At the lower end of a drone motor's shaft, a screw has to hold the bearing rings on the shaft. The part wanted goes between screw and ring.

- The shaft ends 0.6 mm inside the ring's face and has an M5 thread. The screw's head is 9.5 mm across.
- Inner ring: bore 12 mm, with a small chamfer; shoulder 15.8 mm.
- Around it lies a still-standing spring with a 20 mm bore.
- The screw is tightened to about 1 kN. Rotor lift adds up to 150 N.
- Air with water spray comes in from below.
- 4,500 rpm; 400 a year.

The screw's 9.5 mm head would enter the 12 mm ring and bear only on the shaft, so a washer must bridge the two. It is 15 mm outside: enough to seat on the ring, yet inside its 15.8 mm shoulder and well clear of the spring. The 5.3 mm hole keeps it near centre on the M5 screw.

Thickness comes from bending. From the head's edge to the ring is about 1.55 mm, and 1.15 kN on that lever dishes the washer with 1,150 × 1.55 / 2π = 284 N mm. The stress is highest round the hole: at 1.5 mm thick, 6 × 284 / (1.5² × 2.65 × ln(7.5 / 2.65)) is about 275 MPa. Annealed stainless 303 yields at about 240 MPa, so a washer that thin would take a lasting dish. This one is 2 mm thick, which brings the stress down to about 155 MPa. Stainless 303 stands that and the spray, but the screw needs a set torque. Since the shaft ends short, the washer always bears on the ring. It is turned, drilled and parted off from bar.

The model, in build123d:

```python
"""Shaft keeper."""

from build123d import *

BELL_NOSE = 15
KEEPER_T = 2
KEEPER_BORE = 5.3


def half_section(*corners):
    """The section of a turned piece; a corner is (diameter, z) or (diameter, z, chamfer)."""
    with BuildSketch(Plane.XZ) as section:
        Polygon(*[(corner[0] / 2, corner[1]) for corner in corners], align=None)
        for d, z, *edge in corners:
            if edge:
                chamfer(section.vertices().sort_by_distance((d / 2, z, 0))[0], edge[0])
    return section.sketch


outer = BELL_NOSE
bore = KEEPER_BORE
length = KEEPER_T
edge = 0

with BuildPart() as piece:
    broken = (edge,) if edge else ()
    revolve(half_section((bore, 0, *broken), (outer, 0, *broken), (outer, length, *broken), (bore, length, *broken)), Axis.Z)

result = piece.part
```
